- Closes the rear of a wooden shoe chest, holds its frame square and lets damp shoes air.
- Datum: the centre of the rear opening.
- Two oak posts frame it. Each has a rebate 20 mm wide and 6 mm deep, with 14 mm of wood in front. The rebates' outer shoulders are 658 mm apart.
- The opening is 374 mm high, between the base and the seat.
- Inside, a shelf lies from 6 to 24 mm above the datum. A rail starts 167 mm above it.
- The rear face may not stand out of the rebates; a wall with a skirting board is behind.
- Load: a 180 N sideways push at seat height, as a sitter shifts.
- Humidity changes with the seasons.
- Yearly need: 300.

Squareness and steady size decide the material. Plywood 6 mm thick resists racking in its own plane, hardly moves with humidity, and fills the rebates flush. A solid board would shrink and loosen.

The sheet is 657 x 373 mm, so it drops in with 0.5 mm to spare at each edge. Eight countersunk 3 mm screws, four down each post, tie the posts together through it. Screws also let the sheet come off for repairs.

Five 25 mm holes at 100 mm spacing give about 2,450 mm² for air. They sit 110 mm above the centre, between the shelf and the rail, so neither covers them.

Every hole and countersink is cut from the rear face, so the router drills the sheet and cuts it out in one set-up. Varnish goes on both faces.

The model, in CadQuery:

```python
"""Back."""

import cadquery as cq

HEIGHT = 510
HANDS = 1, -1
SMALL_SCREW = (3, 16, 2.1, 3.4)
TOP_T = 38
CASE_TOP = HEIGHT - TOP_T
BASE_H = 98
CASE_W = 700
POST_W = 45
POST_PROUD = 4
POST_X = CASE_W / 2 + POST_PROUD - POST_W
CASE_H = CASE_TOP - BASE_H
BACK_T, BACK_PLAY, REBATE_W, BACK_SCREWS = 6, 1, 20, (-165, -55, 55, 165)
VENT_D, VENT_PITCH, VENT_COUNT, VENT_Z = 25, 100, 5, 110

vents = [(VENT_Z, (k - (VENT_COUNT - 1) / 2) * VENT_PITCH) for k in range(VENT_COUNT)]
screws = [(z, hand * (POST_X + REBATE_W / 2)) for hand in HANDS for z in BACK_SCREWS]

back = (
    cq.Workplane("ZX")
    .rect(CASE_H - BACK_PLAY, 2 * (POST_X + REBATE_W) - BACK_PLAY)
    .extrude(-BACK_T)
    .pushPoints(vents)
    .hole(VENT_D)
    .pushPoints(screws)
    .cskHole(SMALL_SCREW[3], 2 * SMALL_SCREW[0], 90)
)

result = back
```
